- Guides dust that falls from a filter cartridge into a drawer that is narrower than its housing.
- Datum: inner face of the housing's left wall (x), its front wall (y, rearward), and the drawer's rim (z).
- Housing depth: 418. Its left and rear walls are one bent sheet, with an inner radius of 2 in the corner. The plate is welded to the left wall and the front wall.
- Drawer: inner side face at x 94.5, with 3 of play. It slides out rearward under the chute.
- The drawer's rear panel rises 40 above the rim at y 413 to 415, from x 93 on.
- A fixed upright bar fills x 73.5 to 78.5, from y 388 to the rear.
- The cartridge needs everything beyond x 200.
- Fine dry dust must slide off by itself.
- One per machine, 150 machines a year.

Fine dust needs a steep plate, so it falls at 50°. From the wall it runs 160 down the slope and ends about 104 from the wall, some 10 inside the drawer's side. That covers the drawer's play. The lower edge stops about 4 above the rim, so the drawer slides out beneath it.

The plate is flat 2 mm S235, laser-cut and welded along the wall. It has no lip or fold on which dust could build up.

The rear corner is where things meet. The upright bar stands in the way, and the drawer's raised panel must pass. One notch solves both. It starts 110 down the slope and 387.5 from the front, which leaves about 1 beside the bar, 0.5 in front of it, and over 2 above the panel. A small bevel is left where the notch meets the lower edge.

By itself the notch lets dust past. Off the rear 30 of the plate it would drop at x 72, about 22 short of the drawer's inside, and land on the housing's floor. So a triangle of the same sheet, about 68 by 90, is welded onto the plate from the upper rear corner to the notch. Its top lies level along the rear wall, and it falls forward at 70°. Along its foot the dust runs past the front of the bar at about 48°, nearly as steeply as on the plate.

The gap of 1 beside the bar stays open, and so do 16 by 30 between the bar and the drawer's inside. What drifts down there still lands on the housing's floor, which must be vacuumed whenever the drawer is emptied.

The upper rear corner is bevelled 3 x 3. Left square, it would run up to 0.8 into the bend between the left and rear walls. The weld along the wall closes the small gap that the bevel leaves.

The part in OpenSCAD (millimetres):

```openscad
// Left chute, drawn flat: x runs down the slope, y rearward from the front wall, and z = 0 is the upper face.
// In place it is tilted by 50 degrees, with its origin 1.5 from the left wall and 128 above the drawer's rim.

$fn = 96;

W = 1070;
SIDE = W / 2;
T = 2;
EXT_W = 740;
EXT_D = 420;
FAN_X = SIDE - EXT_W / 2;
FILTER_DOOR_W = 640;
FILTER_DOOR_X = FAN_X - FILTER_DOOR_W / 2;
LOCK_JAMB_W = 30;
LOCK_JAMB_T = 5;
LOCK_JAMB_IN = 28;
CHUTE_W = 160;
CHUTE_SLOPE = 50;
CHUTE_CORNER = 40;
CHUTE_BEVEL = 3;
eps = 0.01;

length = EXT_D - T;
jamb = FILTER_DOOR_X + LOCK_JAMB_IN - LOCK_JAMB_T / 2 - (SIDE - EXT_W + T);
notch = round(jamb / cos(CHUTE_SLOPE)) - 4;
notch_l = LOCK_JAMB_W + 0.5;

module block(x0, y0, z0, x1, y1, z1, r) {
    translate([x0, y0, z0])
        linear_extrude(z1 - z0)
            offset(r) offset(delta = -r)
                square([x1 - x0, y1 - y0]);
}

// A plate that falls from a side wall; its lower rear corner clears the drawer's grip, and its upper one the bend of the housing.
module chute() {
    translate([0, 0, -T])
        linear_extrude(T)
            polygon([
                [0, 0],
                [CHUTE_W, 0],
                [CHUTE_W, length - CHUTE_CORNER],
                [CHUTE_W - CHUTE_CORNER, length],
                [CHUTE_BEVEL, length],
                [0, length - CHUTE_BEVEL]
            ]);
}

// A triangle welded onto the plate, level along the rear wall in place; it turns the dust forward past the jamb.
module deflector() {
    run = notch * cos(CHUTE_SLOPE);
    fall = notch * sin(CHUTE_SLOPE);
    lean = atan2(fall, notch_l);
    side = fall / sin(lean);
    rotate([0, -CHUTE_SLOPE, 0])
        translate([0, length, 0])
            rotate([lean, 0, 0])
                linear_extrude(T)
                    polygon([  // its foot is sunk into the plate, as the weld joins them
                        [CHUTE_BEVEL, 0],
                        [CHUTE_BEVEL, -side * CHUTE_BEVEL / run - T],
                        [run, -side - T],
                        [run, 0]
                    ]);
}

difference() {
    union() {
        chute();
        deflector();
    }
    block(notch, length - notch_l, -T - eps,
          CHUTE_W + 5, length + 5, eps, 2);
}
```
